A wafer stage moves 25 mm up and down above the lid of a vacuum chamber, and this part is its fixed base, which also closes the lid's ISO 3669 CF200 port, tapped for 24 M8 bolts on a 231.8 mm circle. From the port's axis, a rotor 24.6 mm across passes down the middle, a bellows of 56 mm bore and 76 mm outside stands round it on top, and four posts with M10 studs 13 mm long stand in the open air: two guides with 28 mm feet at (-52, ±52), the lead screw's nut post at (0, 88) and a sensor's post at (45, 56). The stage bears on the nut post with up to 700 N, though its load acts on the axis, so the guides take the moment; the inside is at 5e-11 mbar, the bake is at 200 °C, and 12 are needed a year.

One disc of 304L serves as both vacuum closure and machine base, so the guides and the port share one reference. It is turned to the CF200 size, 254 mm across and 24.5 mm thick, with its knife edge below and 24 holes of 8.4 mm for the bolts.

The 56 mm bore equals that of the bellows, so no ledge hides their weld from inside. It leaves 15.7 mm round the rotor.

The four M10 holes are blind. They are 18 mm deep for 13 mm studs and leave 5.3 mm of metal above the vacuum, so no thread can leak.

The nut post stands 88 mm off the axis: 700 N × 0.088 m = 62 N m, or 31 N m for each guide. Rocking on the edge of its 28 mm foot, a guide pulls its stud with 31 / 0.014 = 2.2 kN, which M10 holds easily.

Air gives about 1.24 × 0.1 × 108.5² / 23.3² = 2.7 MPa in a solid disc, and roughly twice that at the bore.

The part in build123d (millimetres):

```python
"""Stage flange."""

from collections import namedtuple
from math import cos, radians, sin, tan
from build123d import *

Conflat = namedtuple("Conflat", "outside thick bolts hole thread circle recess tip gasket_bore tube wall")
CF = {
    16: Conflat(34, 7.5, 6, 4.4, 4, 27, 21.4, 18.3, 16, 19.05, 1),
    25: Conflat(54, 12, 4, 6.7, 6, 41.3, 33, 27.7, 25, 25.4, 1.5),
    40: Conflat(70, 12.7, 6, 6.7, 6, 58.7, 48.3, 41.9, 37, 38.1, 1.5),
    63: Conflat(114, 17.5, 8, 8.4, 8, 92.2, 82.5, 77.2, 63.7, 70, 2),
    100: Conflat(152, 20, 16, 8.4, 8, 130.3, 120.6, 115.3, 101.8, 101.6, 2),
    160: Conflat(203, 22, 20, 8.4, 8, 181, 171.4, 166.1, 152.6, 152.4, 3),
    200: Conflat(254, 24.5, 24, 8.4, 8, 231.8, 222.2, 216.9, 203.4, 203.2, 3),
}
KNIFE_TIP, KNIFE_FLOOR, KNIFE_SLOPE, KNIFE_BACK = 0.65, 1.2, 20, 0.2
KNIFE_ROOT = 0.5  # the radius at the foot of the recess's wall
EDGE = 0.5
GUIDE_RODS = [(-52, -52), (-52, 52)]
STAGE_SCREW = (0, 88)
HOME_AT = (45, 56)
STAGE_BELLOWS = (76, 56)
STAGE_THREAD_Z = 6.5
CUT = Mode.SUBTRACT


def discs(d, z0, z1, at=((0, 0),), plane=Plane.XY, bore=0, mode=Mode.ADD):
    """Round bosses or tubes at those points of the plane, from z0 to z1 along its normal."""
    with BuildSketch(plane.offset(z0)) as sketch:
        with Locations(*at):
            Circle(d / 2)
            if bore:
                Circle(bore / 2, mode=CUT)
    extrude(sketch.sketch, z1 - z0, dir=plane.z_dir, mode=mode)


def holes(d, z0, z1, at=((0, 0),), plane=Plane.XY):
    discs(d, z0, z1, at, plane, mode=CUT)


def turned(profile, plane=Plane.XY, mode=Mode.ADD):
    """A closed profile of (diameter, z) revolved about the plane's normal; a third number rounds that corner."""
    with BuildSketch(Plane(plane.origin, plane.x_dir, -plane.y_dir)) as sketch:
        Polygon(*[(d / 2, z) for d, z, *_ in profile], align=None)
        for d, z, r in (corner for corner in profile if len(corner) == 3):
            fillet(sketch.vertices().sort_by_distance((d / 2, z, 0))[0], r)
    revolve(sketch.sketch, Axis(plane.origin, plane.z_dir), mode=mode)


def chamfered_disc(d, z0, z1, plane=Plane.XY, bore=0, edge=EDGE):
    turned([(bore, z0), (d - 2 * edge, z0), (d, z0 + edge), (d, z1 - edge), (d - 2 * edge, z1), (bore, z1)], plane)


def circle_of(d, count, start=None):
    """Points on a pitch circle, which straddle the x axis unless a start angle is given."""
    angles = [radians((180 / count if start is None else start) + 360 * k / count) for k in range(count)]
    return [(d / 2 * cos(a), d / 2 * sin(a)) for a in angles]


def knife_outline(size):
    """The recess of a CF face as (diameter, depth), from its floor over the knife's tip to its wall."""
    cf = CF[size]
    return [(cf.tip - 2 * KNIFE_BACK, KNIFE_FLOOR), (cf.tip, KNIFE_TIP), (cf.recess, KNIFE_TIP + (cf.recess - cf.tip) / 2 * tan(radians(KNIFE_SLOPE)), KNIFE_ROOT)]


def cf_face(size, plane=Plane.XY, tapped=0):
    """Knife edge and bolt holes, cut into metal that lies on the plane's +z side; tapped is the depth of the threads."""
    cf = CF[size]
    turned([(0, 0), (0, KNIFE_FLOOR), *knife_outline(size), (cf.recess, 0)], plane, CUT)
    holes(cf.thread if tapped else cf.hole, 0, tapped or cf.thick, circle_of(cf.circle, cf.bolts), plane)


def cf_flange(size, plane=Plane.XY, tapped=0):
    chamfered_disc(CF[size].outside, 0, CF[size].thick, plane)
    cf_face(size, plane, tapped)


STAGE_POSTS = [*GUIDE_RODS, STAGE_SCREW, HOME_AT]

with BuildPart() as part:
    cf_flange(200)
    holes(STAGE_BELLOWS[1], 0, CF[200].thick)
    holes(10, STAGE_THREAD_Z, CF[200].thick, STAGE_POSTS)

result = part.part
```
